Please design the lid that closes the battery opening in a robot's base and carries the encoder batteries on its inside. Take the middle of the opening as datum, x along the floor. The opening is 88 × 62 mm. Around it is a machined flat of 120 × 100 mm with four M4 threads at x ±51, y ±38, and a 1 mm rubber gasket lies between.

Inside, a clamp holds two cells. Its M3 screws are at (0.7, 0) and (−37.7, 0), and its underside is 22 mm in from the lid's outer face. A circuit board on four M3 screws at x 12.5 and 35.5, y ±23.5 sits 8 mm in from the same face. Everything must come out with the lid. The cells weigh 26 g each. Oil mist and wash water reach the outside. We build 400 a year.

The load is only the cells and the gasket's squeeze, so a flat sheet is enough. I take 1.9 mm DC01, laser-cut and painted. The outline is 114 × 88 mm with 6 mm corners: it covers the gasket 13 mm beyond the opening on every side and stays on the machined flat. Four 4.5 mm holes take the M4 screws.

Clamp and board need threads at two heights. Loose spacers with screws from outside would put six more heads in the washed face. I use self-clinching M3 standoffs, 22 and 8 mm long, which the soft sheet grips when they are pressed in. They must be of the blind kind, closed at the lid's outer face: open ones would leave six threaded holes inside the gasket, and wash water would run through them to the cells and the board. A blind one of 8 mm has only about 4 mm of thread, so the board's screws may reach no deeper than that. Their six holes must fit closely, so they are reamed to 4.2 mm after cutting. Paint goes on before the standoffs, which keeps their threads clean. The six holes are plugged meanwhile: a coat of 0.05 mm would narrow them to 4.1 mm, and the standoffs would not go in.

CAD program (OpenSCAD, mm):

```openscad
// Battery panel.

$fn = 96;

eps = 0.1;

// The corners of a by b.
function four(a, b, x = 0, y = 0) = [
    [x + a / 2, y - b / 2],
    [x + a / 2, y + b / 2],
    [x - a / 2, y + b / 2],
    [x - a / 2, y - b / 2]
];

clearance = 4.5;  // M4
hatch_spots = four(102, 76);

panel_t = 1.9;
panel_size = [114, 88];
panel_r = 6;
cell_d = 17;
cell_x = -18.5;
board_x = 24;
clamp_spots = [for (way = [1, -1]) [cell_x + way * (cell_d + 2.2), 0]];
board_spots = four(23, 47, board_x);
hatch_posts = concat(clamp_spots, board_spots);
standoff_d = 4.2;  // self-clinching standoffs

module outline() {
    offset(r = panel_r)
        square([panel_size.x - 2 * panel_r, panel_size.y - 2 * panel_r], center = true);
}

module holes(d, spots) {
    for (p = spots)
        translate([p.x, p.y, -eps])
            cylinder(d = d, h = panel_t + 2 * eps);
}

difference() {
    linear_extrude(height = panel_t)
        outline();
    holes(clearance, hatch_spots);
    holes(standoff_d, hatch_posts);
}
```
